Design the lower shell of a hollow floating lure, 50,000 a year, painted. It carries every pull between line and hooks, 147 N, and keeps fresh water out. Datum: nose tip on the axis, x aft, z up, in mm.

- Skin: round; radius 2.4 at x 1.3, 9.8 at 15, 12.5 at 36, 8.9 at 66, 3 at 86.
- An ABS lid covers everything above z 2.6. Its tongue, 0.7 inside the skin, reaches down to z 1.9.
- Nose cup: bore 4.2, depth 1.2.
- Screw eyes, 1.6 wire, enter both ends on the axis. They thread into ABS tubes, 3.6 × 9.3, mouths at x 4.3 and 82.3, inner ends chamfered 0.8.
- Flat at z −11.6 for metal fittings: 1.7 × 6 screw at x 24.5 through 0.5, 2 × 8 screws at 30.25 and 43.75 through 1.0.
- Ballast ball: 9 diameter, at x 68, z −1.9.

All the pull passes through this piece, so I make it one ABS moulding that can be welded to the lid. The wall is 1.5 mm, 1.8 under the flat.

The core leaves upward. It cannot leave a hollow under the eye tubes, so I mould only a seat in each tip and a 0.9 mm web near each tube's far end. The beds are open at the top, and their chamfer wedges the tubes onto the seats. Sliding pins form the 1.6 mm eye bores.

The three screws get round blind bosses of 2.1 times the thread diameter, with 1.2 mm of plastic below each pilot, so no screw hole reaches the air chamber. Webs 0.9 mm thick tie them together.

Crossed ribs cradle the ball with 0.15 mm of play. Round the rim, a step 0.8 mm deep and 0.6 mm in from the skin takes the lid's tongue. A 4 mm spigot carries the nose cup.

The model, in FreeCAD:

```python
"""Belly shell."""

import math
import FreeCAD as App
import Part
from FreeCAD import Vector

LENGTH, BODY_D = 86, 25
NOSE_D, NOSE_L, NOSE_R = 4, 1.3, 0.8  # spigot under the cup
PROFILE = [(NOSE_L, 2.4), (7, 6.3), (15, 9.8), (25, 11.8), (36, BODY_D / 2), (51, 11.4), (66, 8.9), (LENGTH, 3)]  # x, radius
TAIL_R = 1
WALL = 1.5
FLOOR = 1.8
DRAFT = 1
BELLY_FLAT = 11.6  # from the axis to the flat under the hanger and the throat tab
RIB_T, RIB_H, RIB_DRAFT, ROOT_R = 0.9, 3, 0.5, 0.3  # bosses and pilots have the ribs' draft
BOSS_FLOOR = 1.2
SEAM_Z, SEAM_CORNER = 2.6, 2.2
SEAM_ENDS, RIM_ENDS = (2.4, 84.6), (3, 83.7)  # of the step joint, and of the belly's open rim: the weld has a wider land on the tips
LIP = 0.6
STEP_H = 0.8
END_PLAY = 0.15  # more play toward each end, for shells that shrink unequally
BALL_D, BALL_X, BALL_Z, BALL_PLAY = 9, 68, -1.9, 0.15
TAB_SCREW = (1.7, 6)  # diameter, length
FOOT_SCREW = (2, 8)
PILOT = 0.8
PILOT_SPARE = 0.6
BOSS = 2.1
EYE_WIRE = 1.6
EYE_SHANK = 10
NOSE_EYE_SINK, TAIL_EYE_SINK, TAIL_DISH = 0.3, 1.2, 4.3
EYE_BOSS_D, EYE_BOSS_CHAMFER, EYE_WEB_AT = 3.6, 0.8, 8.6
NOSE_SEAT_X, TAIL_SEAT_X, SEAT_PLAY = 4.3, 82.3, 0.05
EYE_BOSS_L = EYE_SHANK - (LENGTH - TAIL_EYE_SINK - TAIL_SEAT_X) + PILOT_SPARE + BOSS_FLOOR
COLLAR_T = 0.5
THROAT_SCREW_X = 24.5
CUP_T, CUP_HOLE = 0.4, 1.8
HANGER_X, HANGER_T = 37, 1
HANGER_SCREWS = 13.5


def belly_seat(x, out):
    """A place at a distance out from the belly's flat."""
    return Vector(x, 0, -BELLY_FLAT - out)


def spline(points):
    """A smooth curve through points."""
    curve = Part.BSplineCurve()
    curve.interpolate(points)
    return curve


FOOT_X = [HANGER_X + way * HANGER_SCREWS / 2 for way in (-1, 1)]
BELLY_SCREWS = [(belly_seat(THROAT_SCREW_X, COLLAR_T), *TAB_SCREW), *[(belly_seat(x, HANGER_T), *FOOT_SCREW) for x in FOOT_X]]
# The eyes and their seats have X up and Z out of the body's end.
NOSE_EYE = App.Placement(Vector(NOSE_EYE_SINK - CUP_T, 0, 0), App.Rotation(Vector(0, 1, 0), -90))
TAIL_EYE = App.Placement(Vector(LENGTH - TAIL_EYE_SINK, 0, 0), App.Rotation(Vector(1, 0, 1), 180))
BOSS_SEATS = [
    App.Placement(Vector(x, 0, 0), eye.Rotation) for x, eye in ((NOSE_SEAT_X, NOSE_EYE), (TAIL_SEAT_X, TAIL_EYE))
]
SKIN = spline([Vector(x, r, 0) for x, r in PROFILE])


def inset_point(curve, u, inset):
    """The point at parameter u of a curve, moved toward the axis by inset."""
    point, tangent = curve.getD1(u)
    tangent.normalize()
    return point + tangent.cross(Vector(0, 0, inset))


def round_off(curve, x, way, r):
    """The parameter at which to end a curve, and the arc of radius r between there and a line square to the axis at x.
    The way is 1 at the aft end and -1 at the fore end. The arc runs aft along the curve."""
    low, high = curve.FirstParameter, curve.LastParameter
    for _ in range(50):
        u = (low + high) / 2
        centre = inset_point(curve, u, r)
        if centre.x < x - way * r:
            low = u
        else:
            high = u
    start, end = curve.value(u), Vector(x, centre.y, 0)
    bisector = (start - centre) + (end - centre)
    bisector.normalize()
    points = [start, centre + bisector * r, end]
    return u, Part.Arc(*points[::way]).toShape()


def body_outline():
    """Half the body's section."""
    shoulder = NOSE_D / 2 - NOSE_R
    bulge = NOSE_R * (1 - math.sqrt(0.5))
    end, tail = round_off(SKIN, LENGTH, 1, TAIL_R)
    origin, corner = Vector(0, 0, 0), Vector(LENGTH, 0, 0)
    return Part.Wire([
        Part.makeLine(origin, Vector(0, shoulder, 0)),
        Part.Arc(
            Vector(0, shoulder, 0), Vector(bulge, NOSE_D / 2 - bulge, 0), Vector(NOSE_R, NOSE_D / 2, 0)
        ).toShape(),
        Part.makeLine(Vector(NOSE_R, NOSE_D / 2, 0), Vector(NOSE_L, NOSE_D / 2, 0)),
        Part.makeLine(Vector(NOSE_L, NOSE_D / 2, 0), Vector(*PROFILE[0], 0)),
        SKIN.toShape(SKIN.FirstParameter, end),
        tail,
        Part.makeLine(tail.Vertexes[-1].Point, corner),
        Part.makeLine(corner, origin),
    ])


def inside(curve, inset, steps=24):
    """Points at equal steps along a curve that is moved toward the axis by inset."""
    length = curve.length()
    return [
        inset_point(curve, curve.parameterAtDistance(length * k / steps, curve.FirstParameter), inset)
        for k in range(steps + 1)
    ]


def seam_outline(inset, z, ends=SEAM_ENDS, stretch=0):
    """The seam's edge in plan between two ends, stretched toward each, moved inward by inset and laid at height z."""
    points = inside(SKIN, 0, 72)[1:-1]
    middle, half = sum(ends) / 2, (ends[1] - ends[0]) / 2
    edge = spline(
        [Vector(p.x + stretch * (p.x - middle) / half, math.sqrt(p.y**2 - SEAM_Z**2), 0) for p in points]
    )
    wall = spline(inside(edge, inset))
    reach = half + stretch - inset
    start, fore = round_off(wall, middle - reach, -1, SEAM_CORNER - inset)
    end, aft = round_off(wall, middle + reach, 1, SEAM_CORNER - inset)
    side = [fore, wall.toShape(start, end), aft]
    fore_end, aft_end = fore.Vertexes[0].Point, aft.Vertexes[-1].Point
    aft_line = Part.makeLine(aft_end, Vector(aft_end.x, -aft_end.y, 0))
    fore_line = Part.makeLine(Vector(fore_end.x, -fore_end.y, 0), fore_end)
    other_side = [part.mirror(Vector(0, 0, 0), Vector(0, 1, 0)) for part in reversed(side)]
    seam = Part.Wire([*side, aft_line, *other_side, fore_line])
    return seam.translated(Vector(0, 0, z))


def solid_body():
    """The body from the belly's flat up to the seam."""
    layer = Part.makeBox(4 * LENGTH, 2 * BODY_D, BELLY_FLAT + SEAM_Z, Vector(-2 * LENGTH, -BODY_D, -BELLY_FLAT))
    section = Part.Face(body_outline()).rotated(Vector(0, 0, 0), Vector(1, 0, 0), 90)
    return section.revolve(Vector(0, 0, 0), Vector(1, 0, 0), 360).common(layer)


def rectangle(x, z, length, width):
    """A level rectangle centred over the axis at x."""
    corners = [(-1, -1), (1, -1), (1, 1), (-1, 1), (-1, -1)]
    return Part.makePolygon([Vector(x + i * length / 2, j * width / 2, z) for i, j in corners])


def rib(x, z, length, width):
    """Its top lies at z, and it runs down into the wall."""
    depth = BODY_D / 2
    spread = 2 * depth * math.tan(math.radians(RIB_DRAFT))
    return Part.makeLoft(
        [rectangle(x, z, length, width), rectangle(x, z - depth, length + spread, width + spread)], True, True
    )


def chamber(ends, stretch):
    """The air in the shell: it follows the skin, and runs out straight to the seam."""
    wall = inside(SKIN, WALL)
    section = Part.Wire([
        spline(wall).toShape(),
        *Part.makePolygon([wall[-1], Vector(wall[-1].x, 0, 0), Vector(wall[0].x, 0, 0), wall[0]]).Edges,
    ])
    hollow = Part.Face(section).revolve(Vector(0, 0, 0), Vector(-1, 0, 0), 180)
    above_axis = Part.makeBox(2 * LENGTH, BODY_D, BODY_D, Vector(-LENGTH, -BODY_D / 2, 0))
    above_floor = Part.makeBox(2 * LENGTH, BODY_D, BODY_D, Vector(-LENGTH, -BODY_D / 2, FLOOR - BELLY_FLAT))
    rim = seam_outline(WALL, SEAM_Z, ends, stretch)
    far = seam_outline(WALL + BODY_D * math.tan(math.radians(DRAFT)), SEAM_Z - BODY_D, ends, stretch)
    opening = Part.makeLoft([rim, far], True, True)
    return hollow.fuse(above_axis).common(above_floor).common(opening)


def screw_boss(head, d, length):
    """The boss for a screw whose head bears at head."""
    height = length + BOSS_FLOOR
    return Part.makeCone(
        BOSS * d / 2 + height * math.tan(math.radians(RIB_DRAFT)),
        BOSS * d / 2,
        height,
        head + Vector(0, 0, PILOT_SPARE),
        Vector(0, 0, 1),
    )


def screw_pilot(head, d, length):
    """A cored hole for a thread of diameter d, which has its size halfway down."""
    depth = length + PILOT_SPARE
    lean = depth / 2 * math.tan(math.radians(RIB_DRAFT))
    return Part.makeCone(PILOT * d / 2 + lean, PILOT * d / 2 - lean, depth, head, Vector(0, 0, 1))


def eye_bore(eye, seat, mouth_d, mouth_z):
    """The core pin for a screw eye: a mouth of 90 degrees, and a plain bore through the tip, so that the eye draws its boss onto the seat."""
    depth = (seat.Base - eye.Base).Length
    outline = [
        (0, -depth), (EYE_WIRE / 2, -depth), (EYE_WIRE / 2, mouth_z - (mouth_d - EYE_WIRE) / 2), (mouth_d / 2, mouth_z),
        (mouth_d / 2, BODY_D), (0, BODY_D), (0, -depth),
    ]
    section = Part.Face(Part.makePolygon([Vector(r, 0, z) for r, z in outline]))
    pin = section.revolve(Vector(0, 0, 0), Vector(0, 0, 1), 360)
    pin.Placement = eye
    return pin


def slot(r, z, rise):
    """A level slot of end radius r, from the Z axis to rise along X."""
    return Part.Wire([
        Part.makeLine(Vector(0, -r, z), Vector(rise, -r, z)),
        Part.Arc(Vector(rise, -r, z), Vector(rise + r, 0, z), Vector(rise, r, z)).toShape(),
        Part.makeLine(Vector(rise, r, z), Vector(0, r, z)),
        Part.Arc(Vector(0, r, z), Vector(-r, 0, z), Vector(0, -r, z)).toShape(),
    ])


def boss_form(play, rise):
    """An eye boss's bed, with play and open toward +X. The chamfer wedges the boss against its seat."""
    lean = math.tan(math.radians(RIB_DRAFT))
    seat_r = EYE_BOSS_D / 2 + play
    end_r = seat_r + EYE_BOSS_L * lean
    chamfer = EYE_BOSS_CHAMFER + play
    return Part.makeLoft(
        [
            slot(end_r - chamfer, -EYE_BOSS_L, rise),
            slot(end_r - chamfer * lean, chamfer - EYE_BOSS_L, rise),
            slot(seat_r, 0, rise),
        ],
        True,
        True,
    )


def belly_bosses():
    """Round bosses on thin webs for the screws."""
    top, rear = FLOOR + RIB_H - BELLY_FLAT, FOOT_X[1]
    bosses = screw_boss(*BELLY_SCREWS[0])
    for screw in BELLY_SCREWS[1:]:
        bosses = bosses.fuse(screw_boss(*screw))
    for x in FOOT_X:
        bosses = bosses.fuse(rib(x, top, RIB_T, BODY_D))
    return bosses.fuse(rib((THROAT_SCREW_X + rear) / 2, top, rear - THROAT_SCREW_X, RIB_T)).removeSplitter()


def ball_cradle():
    return (
        rib(BALL_X, BALL_Z, RIB_T, BODY_D)
        .fuse(rib(BALL_X, BALL_Z, BALL_D + 2 * RIB_H, RIB_T))
        .cut(Part.makeSphere(BALL_D / 2 + BALL_PLAY, Vector(BALL_X, 0, BALL_Z)))
    )


room = chamber(RIM_ENDS, -END_PLAY)
bosses = belly_bosses()
room_walls = Part.Compound(room.Faces)


def is_root(edge):
    """Whether a boss or a web meets the floor or the wall at this edge."""
    middle = Part.Vertex(edge.valueAt((edge.FirstParameter + edge.LastParameter) / 2))
    return middle.distToShape(room_walls)[0] < 1e-3 and middle.distToShape(bosses)[0] < 1e-3


air = room.cut(bosses)
air = air.makeFillet(ROOT_R, [edge for edge in air.Edges if is_root(edge)])
air = air.cut(ball_cradle())
for x in (NOSE_SEAT_X + EYE_WEB_AT, TAIL_SEAT_X - EYE_WEB_AT):
    air = air.cut(rib(x, 0, RIB_T, BODY_D))

step = Part.Face(seam_outline(LIP, SEAM_Z - STEP_H, stretch=END_PLAY)).extrude(Vector(0, 0, STEP_H))
shell = solid_body().cut(air).cut(step)
for seat in BOSS_SEATS:
    bed = boss_form(SEAT_PLAY, SEAM_Z)
    bed.Placement = seat
    shell = shell.cut(bed)
for screw in BELLY_SCREWS:
    shell = shell.cut(screw_pilot(*screw))
shell = shell.cut(eye_bore(NOSE_EYE, BOSS_SEATS[0], CUP_HOLE, NOSE_EYE_SINK - CUP_T))
shell = shell.cut(eye_bore(TAIL_EYE, BOSS_SEATS[1], TAIL_DISH, TAIL_EYE_SINK))

result = shell
Part.show(result)
```
